When current fails, a 4 mm steel pin, parallel to a motor shaft and 22 mm from its axis, drops in and must catch this part, which then holds the shaft through friction. It sits loosely round a 20 mm seat on the shaft, clamped between two dry friction linings of 20.3 mm bore and 32 mm outside that slip at up to 1.0 N·m, inside a 50 mm bore. The shaft turns at up to 3030 rpm when the pin falls, and from a standstill it may turn no more than 100° before it is caught; 1800 are needed a year.

The pin stops this part dead while the rotor slips on, so it must be light and tough. I cut it from 1 mm stainless spring steel: a 32 mm disc that matches the linings, with arms out to 46 mm.

The arms are 6 mm wide. Arm and pin together block about 26° at the pin's radius, so four arms leave the pin a 64° gap and catch a shaft that starts from rest within 90°; three would need up to 120°, too much.

It weighs about 5 g and holds some 0.06 J at full speed. I estimate the blow at 1 kN. The roots' 2 mm fillets end 4.1 mm from it, so the arm sees 1000 x 4.1 / 6 = 680 MPa, which rules out soft sheet.

The 20.3 mm bore turns freely on the shaft. Tumbling takes off the laser's burr, which would score the linings, and the faces stay bare and dry.

The part in CadQuery (millimetres):

```python
"""Brake star. The force that clamps it between its linings is set on a torque gauge until it slips at the right torque, within 4 %.
For 1.0 N m that takes 110 N at friction 0.35 on radius 13, and from 80 to 175 N for friction from 0.48 down to 0.22.
The star is light, since the pin stops it dead: 0.06 J at full speed, a blow of 1 kN. That acts 6.7 out from the pin's guide and bends the pin with 1070 MPa, so the pin is hardened."""

import math
import cadquery as cq

STAR_SEAT = 20
CLUTCH_D = 32
CUT_PLAY = 0.3
STAR_T, STAR_TIP, STAR_ARM, STAR_ARMS = 1, 46, 6, 4

arm = (
    cq.Workplane("XY")
    .center(STAR_TIP / 4, 0)
    .rect(STAR_TIP / 2, STAR_ARM)
    .extrude(STAR_T)
    .edges("|Z")
    .fillet(1)
)

star = cq.Workplane("XY").circle(CLUTCH_D / 2).extrude(STAR_T)
for i in range(STAR_ARMS):
    star = star.union(arm.rotate((0, 0, 0), (0, 0, 1), i * 360 / STAR_ARMS))

star = (
    star.edges("|Z")
    .filter(lambda e: abs(math.hypot(e.Center().x, e.Center().y) - CLUTCH_D / 2) < 0.1)
    .fillet(2)
)
star = star.cut(cq.Workplane("XY").circle((STAR_SEAT + CUT_PLAY) / 2).extrude(STAR_T))

result = star
```
